A buffer spring between an air cylinder and a robot's screwdriver must never be squeezed by more than 20 mm. Design the solid stop that sits inside it.

The datum is the top of a brass guide bush, on which the stop stands, in a round recess 9 mm across and 0.5 mm deep. At rest, the flat face that comes down on it is 49.5 mm above. A 6 mm rod slides through the middle, and the spring around it is 9.6 mm inside.

If the screwdriver is blocked early, the cylinder's full 100 N lands on the stop. It must not bind on the rod, and should stay clear of the spring's coils as they close. One goes into each machine, 200 a year.

The length follows from the job: 49.5 - 20 = 29.5 mm. Everything else is a thin tube, so stock 304 tube is sawn to length and deburred, with no turning.

The tube is 8 mm outside with a 0.8 mm wall, so 6.4 mm inside. That leaves 0.2 mm all round the rod and 0.8 mm to the spring's coils. The larger gap is on the spring's side because coils bow sideways as they are squeezed. The rod keeps the sleeve within about 0.2 mm of the middle, so the two may touch but not bind.

The wall's section is π x 7.2 x 0.8 = 18 mm². Under 100 N it sees 5.5 MPa, and a tube this short will not buckle. It needs no fixing, since the rod keeps it in place.

The part in build123d (millimetres):

```python
"""Stop sleeve."""

from build123d import *

LUG_Z = (147, 156)
COUPLER_Z = (205, 232)
BUSH_TOP = LUG_Z[1] - 0.5
STOP_SLEEVE = (8, 0.8)  # outside, wall; inside the buffer spring
BUFFER_GIVE = 20
CUT = Mode.SUBTRACT


def boss(d, z0, z1, places=(Location(),), mode=Mode.ADD):
    with Locations(*[place * Pos(0, 0, (z0 + z1) / 2) for place in places]):
        Cylinder(d / 2, abs(z1 - z0), mode=mode)


def bore(d, z0, z1, places=(Location(),)):
    boss(d, z0, z1, places, CUT)


size = STOP_SLEEVE
length = COUPLER_Z[0] - BUFFER_GIVE - BUSH_TOP

with BuildPart() as tube:
    boss(size[0], 0, length)
    bore(size[0] - 2 * size[1], 0, length)

result = tube.part
```
